This piece sits on the short end of a plane's adjusting lever and pushes the blade sideways through a slot in it. One goes into each of 20,000 planes a year.

Heights are from the lever's upper face:
- The lever is 2 mm thick, with a 4.2 mm hole for this piece.
- The blade lies between 1.9 and 3.9 mm. Its slot is 11 mm wide, and a second steel plate covers it from 3.9 mm up.
- The blade also slides lengthwise past the piece, and the lever swings 13.4° each way.
- Under the lever there is 0.7 mm of free height.
- Play in the slot should stay under 0.5 mm.
- The side force reaches 320 N.

Because the lever swings while the slot stays nearly straight, the part in the slot is round: it has the same width at every angle. At 10.6 mm it leaves 0.4 mm of play in the 11 mm slot.

The disc is 3.5 mm thick. It reaches 1.6 mm into the blade and stops 0.4 mm below the cover plate. Its broad underside rests on the lever and resists tipping. A 4 mm shank goes through the lever and is peened to a flat tail, 6 mm across and only 0.5 mm thick, which fits the 0.7 mm below. Shear in the shank is about 25 MPa.

It is cold headed from soft steel C10C, then blackened. The disc holds about 309 mm³, which is 12.5 mm of 5.6 mm wire, or 2.2 diameters. So I start from that wire and reduce the shank to 4 mm.

The model, in CadQuery:

```python
"""Lateral disc."""

import cadquery as cq

BLADE_SLOT = 11
LEVER_T = 2
DISC_D, DISC_T, DISC_SHANK, DISC_TAIL = BLADE_SLOT - 0.4, 3.5, 4, (6, 0.5)


def rivet_profile(head, steps, tail=None):
    """A flat head on z = 0, the shank's steps (diameter, end) below it, and the tail as it is peened over."""
    points, z = [(0, head[1]), (head[0] / 2 - 0.3, head[1]), (head[0] / 2, head[1] - 0.3), (head[0] / 2, 0)], 0
    for d, end in steps + ([(tail[0], steps[-1][1] - tail[1])] if tail else []):
        points, z = points + [(d / 2, z), (d / 2, end)], end
    return points + [(0, z)]


DISC = (DISC_D, DISC_T), [(DISC_SHANK, -LEVER_T)], DISC_TAIL
profile = rivet_profile(*DISC)

piece = cq.Workplane("XZ").polyline(profile).close().revolve(360, (0, 0, 0), (0, 1, 0))

result = piece
```
